This intermediate gear of a servo turns on a fixed 3 mm pin that stands on a round hood; heights are from the deck below. The hood is 9 mm across and 6.6 high, with a bush face at 6.9, and a second bush holds the pin's top with its face at 15.9. A 12-tooth pinion (module 0.4, shift +0.4, teeth from 2.5 to 5.6) drives it from an axis 13.2 away, and on that same axis it drives a 34-tooth wheel (module 0.6, shift -0.4, from 12.3 to 15.8), below which a 10.4 mm pinion begins at 5.7; other parts fill the space below 2.5, and the side walls are 12.3 from the pin. It carries 0.42 N m at stall, in grease, 20,000 a year.

The driving pinion lies lower than the hood's top, so the wheel has to reach down round the hood. It becomes a cup: 9.6 inside to clear the 9 mm hood, and 12.8 outside.

The centres give 54 teeth below and 10 above. The wheel is 2 thick and passes under the neighbouring pinion. The upper pinion takes 0.42 N m / 3 mm = 140 N before losses, so the gear is case-hardened steel.

Cup, wheel and pinion are metal injection moulded in one piece; a hob could not run out where the pinion meets the cup's roof. One core forms the cup's inside and the bore.

The bore is honed to 3.02 and is 8.7 long, which keeps the gear upright although its wheel hangs below it. Nearly 1 mm of steel remains between bore and pinion root. The top is ground, to hold the end play.

The part in CadQuery (millimetres):

```python
"""Gear 2. Wheel, a cup that reaches over the hood, and pinion. With stock: as moulded, with that much to take off bore and top face.

The gear stands on z = 0, the wheel's underside, 3.1 above the deck. The heights among the constants are from the servo's underside, 32.2 below the deck.
"""

from math import acos, cos, pi, radians, sin, tan
import cadquery as cq


class Mesh:
    def __init__(self, module, pinion, wheel, face, z, backlash):
        self.module, self.pinion, self.wheel = module, pinion, wheel
        self.face, self.z, self.backlash = face, z, backlash


DRAFT = 0.5
ROOT = 0.6
MESH_2 = Mesh(0.4, 12, 54, 2, 35.3, 0.07)
MESH_3 = Mesh(0.6, 10, 34, 3.5, 44.5, 0.06)
PRESSURE_ANGLE, SHIFT, PINION_THIN = 20, 0.4, 0.05  # pinions +SHIFT and PINION_THIN modules thin; wheels -SHIFT, with the rest of the backlash
LEAD_IN = 0.3
CUP_D, CUP_BORE, CUP_HUB_D, CUP_HUB_Z, CUP_ROOF_Z, CUP_TOP_Z = 12.8, 9.6, 5, 39.3, 39.7, 41.7
GEARS_TOP_Z = MESH_3.z + MESH_3.face
PIN_BORE = 3.02


def half_section(points):
    """A section through the z axis, from (radius, z) points, to revolve."""
    return cq.Workplane("XZ").polyline(points).close()


def seat(d, mouth, floor, lead=LEAD_IN):
    """The room of a round seat on the z axis, with a lead-in at its mouth."""
    inward = lead if floor > mouth else -lead
    return half_section(
        [(0, mouth), (d / 2 + lead * 0.6, mouth), (d / 2, mouth + inward), (d / 2, floor), (0, floor)]
    ).revolve(360, (0, 0, 0), (0, 1, 0))


def pinion_teeth(mesh):
    return mesh.module, mesh.pinion, SHIFT, PINION_THIN * mesh.module


def wheel_teeth(mesh):
    return mesh.module, mesh.wheel, -SHIFT, mesh.backlash - PINION_THIN * mesh.module


def tip_d(teeth):
    module, count, shift, thin = teeth
    return module * (count + 2 + 2 * shift)


def gear_outline(teeth, z=0):
    """Involute teeth, the first one on +x."""
    module, count, shift, thin = teeth
    alpha, pitch = radians(PRESSURE_ANGLE), module * count / 2
    base, tip = pitch * cos(alpha), tip_d(teeth) / 2
    root = tip - 2.25 * module
    involute = lambda r: tan(acos(base / r)) - acos(base / r) if r > base else 0
    half = lambda r: (pi / 2 + 2 * shift * tan(alpha) - thin / module) / count + involute(pitch) - involute(r)
    point = lambda r, angle: (r * cos(angle), r * sin(angle))
    radii = [root + (tip - root) * k / 6 for k in range(7)]
    outline = cq.Workplane("XY", origin=(0, 0, z)).moveTo(*point(root, -half(root)))
    for k in range(count):
        at, gap = 2 * pi * k / count, 2 * pi * (k + 0.5) / count
        outline = (
            outline
            .spline([point(r, at - half(r)) for r in radii[1:]], includeCurrent=True)
            .threePointArc(point(tip, at), point(tip, at + half(tip)))
            .spline([point(r, at + half(r)) for r in radii[-2::-1]], includeCurrent=True)
            .threePointArc(point(root, gap), point(root, 2 * gap - at - half(root)))
        )
    return outline.close()


stock = 0

hub, roof, shoulder, top = (z - MESH_2.z for z in (CUP_HUB_Z, CUP_ROOF_Z, CUP_TOP_Z, GEARS_TOP_Z + stock))

cup = (
    half_section([(0, 0), (CUP_D / 2, 0), (CUP_D / 2 - shoulder * tan(radians(DRAFT)), shoulder), (0, shoulder)])
    .revolve(360, (0, 0, 0), (0, 1, 0))
    .faces(">Z").edges().fillet(ROOT)
)
wheel = gear_outline(wheel_teeth(MESH_2)).extrude(MESH_2.face)
pinion = gear_outline(pinion_teeth(MESH_3), shoulder).extrude(top - shoulder)
hollow = half_section(
    [(0, 0), (CUP_BORE / 2, 0), (CUP_BORE / 2 - 0.05, roof - LEAD_IN), (CUP_BORE / 2 - 0.05 - LEAD_IN, roof),
     (CUP_HUB_D / 2 + roof - hub, roof), (CUP_HUB_D / 2, hub), (0, hub)]
).revolve(360, (0, 0, 0), (0, 1, 0))

result = (
    cup.union(wheel)
    .union(pinion)
    .cut(hollow)
    .cut(seat(PIN_BORE - 2 * stock, hub, top, lead=LEAD_IN + stock / 0.6))
)
```
